- Hangs from a swinging rocker and moves a blade slider up and down in a screen-printing head.
- Datum: the upper pin's axis. The lower pin is 45 mm below. Both are 6 mm in diameter.
- The upper pin leaves 2.8 mm between the rocker's face and its own head.
- The slider's face lies 3 mm in front of the rocker's, and the link works between them.
- The upper pin moves 3.4 mm sideways as the rocker swings 30 degrees each way. Fixed cheeks leave a lane 29 mm wide.
- Load: 140 N, push or pull, at the end of the swing.
- Ink and solvent get on it.
- 200 a year.

Two holes 45 mm apart in a flat strip do this job, so the link is cut by laser. Only the eyes need more care, and they are drilled and reamed to 6.03 mm for a running fit.

Thickness is set by the gap. At 2.5 mm the link has 0.3 mm of play under the upper pin's head and can't jam against the slider. The strip is 15 mm wide. Beside an eye that leaves 9 x 2.5 = 22 mm² of metal, and 140 N makes about 6 MPa there. The pressure on the pins is around 10 MPa, low enough for slow swinging.

Stainless 304 needs no coating, which would change the fit in the eyes and suffer from solvent. Corners of 3 mm keep the ends from catching on cloths.

CAD program (OpenSCAD, mm):

```openscad
// Link. Hangs from its upper eye.

$fn = 96;
eps = 0.01;

LEAD_IN = 0.4;  // chamfer at the mouth of a fit
RUNNING = 0.03;
LINK_L = 45;
LINK_W = 15;
LINK_T = 2.5;
LINK_Y = -81.2;

// A rectangle of a sketch, between its edges.
module patch(us, vs, radius) {
    translate([us[0], vs[0]])
        offset(r = radius)
            offset(delta = -radius)
                square([us[1] - us[0], vs[1] - vs[0]]);
}

module ream(d, depth) {
    translate([0, 0, -eps])
        cylinder(d = d, h = depth + 2 * eps);
    translate([0, 0, -eps])
        cylinder(r1 = d / 2 + LEAD_IN + eps, r2 = d / 2, h = LEAD_IN + eps);
}

// Sketch plane x, z; it extrudes toward the front.
translate([0, LINK_Y, 0])
    rotate([90, 0, 0])
        difference() {
            linear_extrude(LINK_T)
                patch([-LINK_W / 2, LINK_W / 2], [-LINK_L - LINK_W / 2, LINK_W / 2], 3);
            for (z = [0, -LINK_L])
                translate([0, z, 0])
                    ream(6 + RUNNING, LINK_T);
        }
```
